Please design the front upright on the press side of a welded robot stand. Heights are from the floor.

- A 50 mm square foot plate is welded on at 60, and a 49 mm square cap at 859.
- 50 mm square rails butt against the right face, centred at 85 and 525, and against the rear face at 85 and 627. The deck's top is at 660.
- An M8 docking bolt runs left to right at 828, inside a welded sleeve of 12 mm outside diameter. When the robot's head is pushed, the press bears on the post at this height with 190 N along the bolt's axis and 95 N across it.
- Rivet nuts on the centreline of the front face: M8 (hole 11) at 175 and 463, M5 (hole 7) at 770. On the right face: M5 at 215 and 440.

The room is clean and wiped with alcohol. We need 40 a year.

The foot plate, cap and rails all call for a 50 mm square section, so the post is stock 50 × 50 × 2 tube, sawn to 799 mm. I choose 304 because it welds to the rails and needs no paint that alcohol could attack.

The load acts 168 mm above the deck. That bends the post by 32 N m one way and 16 N m the other; with a section modulus of 5700 mm³ the stress is about 8 MPa, so 2 mm of wall is ample.

Two millimetres is too thin to tap for M8, hence the rivet nuts, whose holes pass through one wall only. The docking hole goes through both walls at 12.1 mm, which lets the sleeve slide in before welding. All holes are drilled in a jig, because the bolt and panel positions must repeat from stand to stand.

The model, in CadQuery:

```python
"""Front post. The origin is on its axis at the lower end, 60 above the floor; x points right and y to the rear."""

import cadquery as cq

TUBE, TUBE_WALL, TUBE_R = 50, 2, 4
LEG_Z = 60  # where the tubes begin
POST_TOP = 865
POST_CAP_T = 6
POST_L = POST_TOP - POST_CAP_T - LEG_Z
DOCK_Z, DOCK_SLEEVE = 828, (12, 1.5)  # a tube through each post keeps its bolt from crushing it
COVER_SCREW_Z, DUCT_SCREW_Z, PANEL_SCREW_Z = (175, 463), 770, (215, 440)
RIVET_NUT = {3: (5, 6.5, 9, 5.5), 5: (7, 10, 12, 8), 8: (11, 12, 17, 8)}  # hole, head, length, thread


def wall_holes(plane, origin, d, heights, depth=TUBE_WALL):
    """Round cutters from the plane against its normal, at heights above the floor."""
    return (
        cq.Workplane(plane, origin=origin)
        .pushPoints([(0, z - LEG_Z) for z in heights])
        .circle(d / 2)
        .extrude(-depth)
    )


length = POST_L
right = (TUBE / 2, 0, 0)
front = (0, -TUBE / 2, 0)

bore = (
    cq.Workplane("XY")
    .rect(TUBE - 2 * TUBE_WALL, TUBE - 2 * TUBE_WALL)
    .extrude(length)
    .edges("|Z")
    .fillet(TUBE_R - TUBE_WALL)
)

tube = (
    cq.Workplane("XY")
    .rect(TUBE, TUBE)
    .extrude(length)
    .edges("|Z")
    .fillet(TUBE_R)
    .cut(bore)
)

# docking bolt
tube = tube.cut(wall_holes("YZ", right, DOCK_SLEEVE[0] + 0.1, [DOCK_Z], TUBE))
# cover nuts
tube = tube.cut(wall_holes("XZ", front, RIVET_NUT[8][0], COVER_SCREW_Z))
# duct nut
tube = tube.cut(wall_holes("XZ", front, RIVET_NUT[5][0], [DUCT_SCREW_Z]))
# panel nuts
tube = tube.cut(wall_holes("YZ", right, RIVET_NUT[5][0], PANEL_SCREW_Z))

result = tube
```
